A ball screw lifts the tool slide of a small robot, but stands beside the slide, not behind it. This part joins the ball nut to the slide.

Datum: x from the head's middle, y forward from the frame's rear face, z up from the slide's top end.

- Slide: top face x −36 to 4, y 38 to 50; M4 threads at (−26, 44) and (−6, 44).
- Ball nut: axis at (30, 35), barrel 24 across pointing up. Its flange, 40 wide with flats 30 apart in y, lies below z 0; four M4 screws from below on a 32 circle, at 45° to the axes.
- End pads, 18 x 8, centred at (30, 15.3), one above and one below, must meet it at the ends of the stroke. The upper one allows it a height of 10.
- Frame face at y 11; a leg of the frame limits x to 52.
- Peak force along the screw: 226 N.
- 400 a year.

Nut and slide stand side by side, so the force has to cross a gap in bending. I use a flat 10 mm plate of 6061, as thick as the upper pad allows, milled from below, where the nut's flange seats.

The weakest section is at the slide's nearer screw, 36 mm from the nut's axis. The foot is 11.5 mm wide there, less a 4.5 mm hole: 226 x 36 / (7 x 10² / 6) = 70 MPa, about a quarter of the alloy's yield.

The nut's barrel sits in a 24.05 mm bore, which centres it, and the plate itself is tapped for the four flange screws. The slide's screws have clearance holes, so the bracket can settle to the screw before they are tightened.

Round the nut the plate reaches back to y 12. That lip lies between the end pads, so they strike the bracket and not the nut.

The model, in FreeCAD:

```python
"""Nut bracket."""

import math
import FreeCAD as App
import Part
from FreeCAD import Vector

CLEAR = {2.5: 2.9, 3: 3.4, 4: 4.5, 5: 5.5, 6: 6.6, 8: 9}


def grid(xs, ys, z=0):
    return [Vector(x, y, z) for x in xs for y in ys]


def row(count, pitch, middle=0):
    return [middle + (k - (count - 1) / 2) * pitch for k in range(count)]


def ring(d, angles, z=0, x=0, y=0):
    return [Vector(x + d / 2 * math.cos(math.radians(a)), y + d / 2 * math.sin(math.radians(a)), z) for a in angles]


GUIDE_H = 28  # ball rail 15, ISO 12090
Z_RAIL_X = -16
Z_SEAT = 10
SCREW_X = 30
SCREW_Y = 35
Z_SLIDE_T = 12
Z_SLIDE_Y = Z_SEAT + GUIDE_H
Z_SLIDE_MID = Z_SLIDE_Y + Z_SLIDE_T / 2
Z_SLIDE_FIXINGS = grid(row(2, 20, Z_RAIL_X), (Z_SLIDE_MID,))
NUT_SEAT = 24.05
NUT_FIXINGS = ring(32, (45, 135, 225, 315), x=SCREW_X, y=SCREW_Y)
BRACKET_T = 10
NUT_BRACKET_OUTLINE = [(-35, 38.5, 2), (9, 38.5, 4.5), (9, 12, 4), (51, 12, 4), (51, 53, 8), (9, 53, 1), (6, 50, 4.5), (-35, 50, 2)]
NUT_BRACKET_HOLES = [(CLEAR[4], Z_SLIDE_FIXINGS), (4, NUT_FIXINGS)]


def outline(corners):
    """A face through corners (x, y, radius)."""
    points = [Vector(x, y, 0) for x, y, r in corners]
    arcs = []
    for k, (x, y, r) in enumerate(corners):
        corner = points[k]
        back = (points[k - 1] - corner).normalize()
        ahead = (points[(k + 1) % len(points)] - corner).normalize()
        half = back.getAngle(ahead) / 2
        reach = r / math.tan(half)
        inward = (back + ahead).normalize()
        arcs.append((corner + back * reach, corner + inward * (r / math.sin(half) - r), corner + ahead * reach))
    edges = []
    for k, (start, middle, end) in enumerate(arcs):
        edges.append(Part.Arc(start, middle, end).toShape())
        edges.append(Part.LineSegment(end, arcs[(k + 1) % len(arcs)][0]).toShape())
    return Part.Face(Part.Wire(edges))


LEAD_IN = 0.5


def cut_seat(shape, d, depth, place):
    """A bearing or pilot bore with its lead-in, up from place."""
    bore = Part.makeCylinder(d / 2, depth, place)
    lead_in = Part.makeCone(d / 2 + LEAD_IN, d / 2, LEAD_IN, place)
    return shape.cut(bore).cut(lead_in)


bracket = outline(NUT_BRACKET_OUTLINE).extrude(Vector(0, 0, BRACKET_T))
bracket = cut_seat(bracket, NUT_SEAT, BRACKET_T, Vector(SCREW_X, SCREW_Y, 0))
for d, places in NUT_BRACKET_HOLES:
    for place in places:
        bracket = bracket.cut(Part.makeCylinder(d / 2, BRACKET_T, place))

result = bracket
Part.show(result)
```
